- Carries one lift motor on top of a drone's arm.
- Datum: motor axis, which crosses the arm's centre line.
- Motor: 46 mm across, with M3 threads 4.5 mm deep in its base, 12.5 mm either way along the arm and 9.5 mm either way across it. Its 4 mm shaft stands 1 mm below the base.
- Arm: a 22 mm tube running on beneath the motor. Two clamps grip it, 27 mm either side of the axis, each with two M3 screws 30 mm apart across the arm. Their flat tops are 14 mm above the tube's centre.
- Thrust 20 N upward, torque 0.4 N·m, steady vibration from 70 Hz up.
- 1,800 a year.

Thrust bends this plate between clamps 54 mm apart: 20 N × 54 / 4 = 270 N·mm. Across the middle, less its holes, 31.6 mm of width remains. At 2 mm thick that gives 13 MPa, which phenolic laminate carries easily. It is routed from sheet.

The outline is a barrel, 62 mm long and 47 mm wide at the middle, where bending is greatest and the motor sits. It narrows to 38 mm at the ends, leaving 4 mm from screw centre to edge.

A 9 mm centre bore clears the projecting shaft. The thin plate also lets a 6 mm screw reach 4 mm into the motor without touching bottom. Only 3 mm separates plate and tube, so the motor screws need low heads.

CAD program (OpenSCAD, mm):

```openscad
// Motor plate.

$fn = 96;

PLATE = 2;
M3_CLEAR = 3.2;
BOOM_PITCH = 30;
MOTOR_CLAMP_SPAN = 54;
MOTOR_PLATE_W = 47;
MOTOR_HOLES = [[12.5, 0], [-12.5, 0], [0, 9.5], [0, -9.5]];  // the standard 19 and 25 mm motor pattern
eps = 0.01;

// The corners of a rectangle.
function grid(dx, dy, at = [0, 0]) =
    [for (i = [-1, 1], j = [-1, 1]) [at[0] + i * dx / 2, at[1] + j * dy / 2]];

MOUNT_SCREWS = grid(MOTOR_CLAMP_SPAN, BOOM_PITCH);

// Round holes in a sketch.
module holes(points, d = M3_CLEAR) {
    for (p = points)
        translate(p) circle(d = d);
}

module bore(d, z0, z1, at = [[0, 0]]) {
    for (p = at)
        translate([p[0], p[1], min(z0, z1) - eps])
            cylinder(d = d, h = abs(z1 - z0) + 2 * eps);
}

// The outline of a motor mount, with its four screws.
module barrel() {
    x = MOTOR_CLAMP_SPAN / 2 + 4;
    y = BOOM_PITCH / 2 + 4;
    rise = MOTOR_PLATE_W / 2 - y;
    r = (x * x + rise * rise) / (2 * rise);  // the bowed long sides

    difference() {
        offset(r = 3) offset(delta = -3)
            intersection() {
                square([2 * x, MOTOR_PLATE_W + 2], center = true);
                for_top(r);
                mirror([0, 1]) for_top(r);
            }
        holes(MOUNT_SCREWS);
    }
}

// The disc whose upper edge is one bowed side.
module for_top(r) {
    translate([0, MOTOR_PLATE_W / 2 - r]) circle(r, $fn = 720);
}

difference() {
    linear_extrude(PLATE) barrel();
    bore(9, 0, PLATE);
    bore(M3_CLEAR, 0, PLATE, MOTOR_HOLES);
}
```
